Cooling for an enclosed 1,800 W mower motor, 50,000 fans a year.

- Sits on the upper end of the motor's shaft at 3,000 rpm.
- Shaft: 12 mm, with a flat 4.6 mm from the axis. A 22 mm shoulder lies 3 mm above the motor; the groove for a 9 mm retaining clip starts 18 mm above the shoulder.
- The cowl above has an 80 mm round inlet on the axis. Its roof is 19.5 mm above the shoulder and its wall 78.7 mm from the axis at the roof.
- Air enters through the inlet and must leave outward, then down between the cowl and the motor's 72 mm radius.
- About 9 litres a second are needed.
- Warm air with dust and dry grass.

Air comes in on the axis and has to leave at the rim, which calls for a radial fan. I mould it in one piece in PA6, which stands the motor's warmth. A 140 mm disc, 2.5 mm thick, keeps the incoming air off the motor and leaves nearly 9 mm to the cowl for the air to turn down. Its edge runs at pi x 0.14 x 50 = 22 m/s. I expect more than the 9 litres a second, to be tested.

Eleven straight vanes, 2 mm thick, run from 28 mm radius, inside the inlet's edge, to 69 mm. They pass the cowl's roof with 1.5 mm to spare. Being straight and drafted, they leave a two-part mould without slides.

The 19 mm hub is 18 mm high, so it fills the space between shoulder and clip. A flat in the bore drives it.

The model, in FreeCAD:

```python
"""Fan. Its vanes face the cowl's eye."""

import math

import FreeCAD as App
import Part
from FreeCAD import Vector

WALL = 2.5
DRAFT = 0.75
MOTOR_TOP = 305
FAN_Z = (MOTOR_TOP + 3, MOTOR_TOP + 21)
FAN_D = 140

z0, z1 = FAN_Z
vane_start, vane_end = 28, FAN_D / 2 - 1


def tapered_block(x0, x1, width, z, height, draft):
    """Block from x0 to x1, centred on y = 0, that narrows upwards on all four sides."""
    d = height * math.tan(math.radians(draft))
    block = Part.makeWedge(
        x0, z, -width / 2, -width / 2 + d, x0 + d,
        x1, z + height, width / 2, width / 2 - d, x1 - d,
    )
    # a wedge narrows along y: stand it up along z
    block.rotate(Vector(0, 0, 0), Vector(1, 0, 0), 90)
    return block


plate = Part.makeCylinder(FAN_D / 2, WALL, Vector(0, 0, z0))

hub_h = z1 - z0 - 1
hub = Part.makeCone(
    19 / 2, 19 / 2 - hub_h * math.tan(math.radians(DRAFT)), hub_h, Vector(0, 0, z0 + 1)
)

vanes = []
for i in range(11):
    vane = tapered_block(vane_start, vane_end, 2, z0 + 1, z1 - z0 - 1, DRAFT)
    vane.rotate(Vector(0, 0, 0), Vector(0, 0, 1), i * 360 / 11)
    vanes.append(vane)

# D-shaped bore, widening upwards
flat = tapered_block(4.62, 7, 14, z0, z1 - z0, 0.5)
bore = Part.makeCone(
    12.02 / 2,
    12.02 / 2 + (z1 - z0) * math.tan(math.radians(0.5)),
    z1 - z0,
    Vector(0, 0, z0),
).cut(flat)

result = plate.multiFuse([hub] + vanes).cut(bore).removeSplitter()
Part.show(result)
```
